The floor of an indoor robot, 66 kg loaded, ties its wheels, battery and body together. Origin: floor, under the axle's middle; x across, y rearward.

- Casters: tops 70 high, M6 in 42 mm squares at (±182,±294), trail 20, up to about 270 N a pair.
- Guide shafts: 8 mm spigots 2.5 long, shoulders 41 high, at (±143,±46). They set wheel toe.
- M8 screws: (±143,±79); body posts, feet 73 high, at (±177,-245), (±177,205).
- Wheels: 180 diameter, inner faces x=±165, axle 90 high, ±16 travel.
- M5 threads: (±65,75), (±128,123), (±65,250).
- End walls: M5 screws, x=0,±92, y=±320.
- M4 threads: (112,220), (112,290).
- M4 standoffs: (±145,-231), (±58,-192), (±58,-300), (±205,±220).
- Cable gland, 17 mm wide: (118,-322).
- Room: 457 x 668.
- 40 a year.

The casters want their seats at 70 mm, the guide shafts want theirs at 41. One sheet does both: four bends across it drop a well 350 mm long by 32 mm between two raised ends. I laser-cut and fold it from 3 mm S355, since the 2.5 mm spigots must stand wholly within the sheet.

The spigot holes decide the wheels' toe, so they are reamed in one jig and get a 0.5 mm lead-in. All other holes are cut by the laser.

The wheel notches are 184 long and start at x = 158. With a wheel hanging 16 mm low, its tyre is 167 mm long at the sheet's top, which leaves 8 mm at each end. The notches narrow the pan to 316, and holes leave about 285. If the pan alone carried a caster pair, 270 N x 235 mm would give 148 MPa there, well under yield. A 22 mm slot, open to the front edge, clears the gland.

The model, in CadQuery:

```python
"""Floor pan. z = 0 is the underside of its well, 38 mm above the floor; x and y are as in the brief."""

import cadquery as cq

CLEAR = {3: 3.4, 4: 4.5, 5: 5.5, 6: 6.6, 8: 9, 10: 11, 12: 12.3, 16: 16.5}
CLINCH = {4: (5.4, 7.9, 2), 5: (6.4, 8.7, 2), 6: (8.7, 11, 4)}  # shank, body, height
STANDOFF_D = {3: 4.2, 4: 7.1}
COVER_SCREW_X = 205
COVER_SCREW_Y = 220
PAN_T, PAN_W, PAN_L, PAN_R = 3, 426, 664, 20
WELL_Z, WING_Z, WELL_L = 38, 70, 350  # undersides of the low middle and of the raised ends
PAN_RISE = WING_Z - WELL_Z
NOTCH_X, NOTCH_L, NOTCH_R = 158, 184, 8
GLAND_AT = (118, -322)
GLAND_NOTCH = 22
BULKHEAD_SCREW_X, BULKHEAD_SCREW_Y = (-92, 0, 92), 320
POST_X = 177
CASTER_X = 182
CASTER_Y = 294
CASTER_HOLES = 42
CASTERS = [(-CASTER_X, -CASTER_Y, 153), (CASTER_X, -CASTER_Y, 200), (-CASTER_X, CASTER_Y, 240), (CASTER_X, CASTER_Y, 180)]  # x, y, way it trails
CARRIER_X = 126
CARRIER_T = 34
GUIDE_PITCH = 92
GUIDE_X = CARRIER_X + CARRIER_T / 2
SPIGOT_D = 8
SPIGOT_LEAD = 0.5
TOWER_POST_PITCH = 158
TRAY_SCREW_X = 65
TRAY_SCREW_Y = (75, 250)
STRAP_Y = 123
STRAP_SCREW_X = 128
FUSE_AT = (112, 255)
PLATE_SCREWS = [(s * x, y) for s in (-1, 1) for x, y in ((145, -231), (58, -192), (58, -300))]
EAR_PITCH = 70
FOOT_RAIL_Y = (-245, 205)


def grid(pitch, at=(0, 0)):
    """The four corners of a rectangle of holes."""
    return [(at[0] + i * pitch[0] / 2, at[1] + j * pitch[1] / 2) for i in (-1, 1) for j in (-1, 1)]


def pair(x, y=0):
    return [(-x, y), (x, y)]


GUIDES = grid((2 * GUIDE_X, GUIDE_PITCH))
POSTS = [p for y in FOOT_RAIL_Y for p in pair(POST_X, y)]
CASTER_SCREWS = [p for x, y, _ in CASTERS for p in grid((CASTER_HOLES, CASTER_HOLES), (x, y))]
TOWER_POSTS = grid((2 * GUIDE_X, TOWER_POST_PITCH))
TRAY_PILLARS, TRAY_FEET = (pair(TRAY_SCREW_X, y) for y in TRAY_SCREW_Y)
FUSE_SCREWS = [(FUSE_AT[0], FUSE_AT[1] + s * EAR_PITCH / 2) for s in (-1, 1)]
STRAP_SCREWS = pair(STRAP_SCREW_X, STRAP_Y)
WELL_NUTS = TRAY_PILLARS + STRAP_SCREWS
COVER_SCREWS = grid((2 * COVER_SCREW_X, 2 * COVER_SCREW_Y))
BULKHEAD_SCREWS = [(x, s * BULKHEAD_SCREW_Y) for s in (-1, 1) for x in BULKHEAD_SCREW_X]


def channel(width, height):
    """Line of a U that stands on y = 0; width and height are outside."""
    return [(-width / 2, height), (-width / 2, 0), (width / 2, 0), (width / 2, height)]


PAN_HOLES = [(CLEAR[6], CASTER_SCREWS), (CLEAR[8], POSTS + TOWER_POSTS), (CLINCH[5][0], WELL_NUTS + TRAY_FEET), (CLINCH[4][0], FUSE_SCREWS), (CLEAR[5], BULKHEAD_SCREWS),
             (STANDOFF_D[4], PLATE_SCREWS + COVER_SCREWS)]


def pan_line(well):
    return [(-PAN_L / 2, PAN_RISE), *channel(well, PAN_RISE), (PAN_L / 2, PAN_RISE)]


PAN_UNDERSIDE = pan_line(WELL_L)
PAN_TOP = [(y, z + PAN_T) for y, z in pan_line(WELL_L - 2 * PAN_T)]


def at_bend(edge):
    return abs(edge.Center().y) < PAN_L / 2 - 1


def inside_bend(edge):
    return PAN_T / 2 < edge.Center().z < PAN_RISE + PAN_T / 2


def wheel_notches():
    return (
        cq.Workplane("XY")
        .pushPoints(pair(NOTCH_X + PAN_W / 4))
        .box(PAN_W / 2, NOTCH_L, PAN_T, centered=(True, True, False))
        .edges("|Z")
        .fillet(NOTCH_R)
    )


def gland_notch():
    """Open to the pan's front edge."""
    return (
        cq.Workplane("XY", origin=(GLAND_AT[0], GLAND_AT[1] - GLAND_NOTCH, PAN_RISE))
        .slot2D(3 * GLAND_NOTCH, GLAND_NOTCH, 90)
        .extrude(PAN_T)
    )


pan = (
    cq.Workplane("YZ")
    .polyline(PAN_UNDERSIDE + PAN_TOP[::-1])
    .close()
    .extrude(PAN_W / 2, both=True)
)
pan = pan.edges("|X").filter(lambda e: at_bend(e) and inside_bend(e)).fillet(PAN_T)
pan = pan.edges("|X").filter(lambda e: at_bend(e) and not inside_bend(e)).fillet(2 * PAN_T)
pan = pan.edges("|Z").filter(lambda e: abs(e.Center().y) > PAN_L / 2 - 1).fillet(PAN_R)

pan = pan.cut(wheel_notches()).cut(gland_notch())
for d, points in PAN_HOLES:
    pan = pan.cut(cq.Workplane("XY").pushPoints(points).circle(d / 2).extrude(PAN_RISE + PAN_T))

pan = (
    pan.copyWorkplane(cq.Workplane("XY", origin=(0, 0, PAN_T)))
    .pushPoints(GUIDES)  # reamed in one jig: they set the shafts' pitch and both wheels' toe
    .cskHole(SPIGOT_D, SPIGOT_D + 2 * SPIGOT_LEAD, 90)
)

result = pan
```
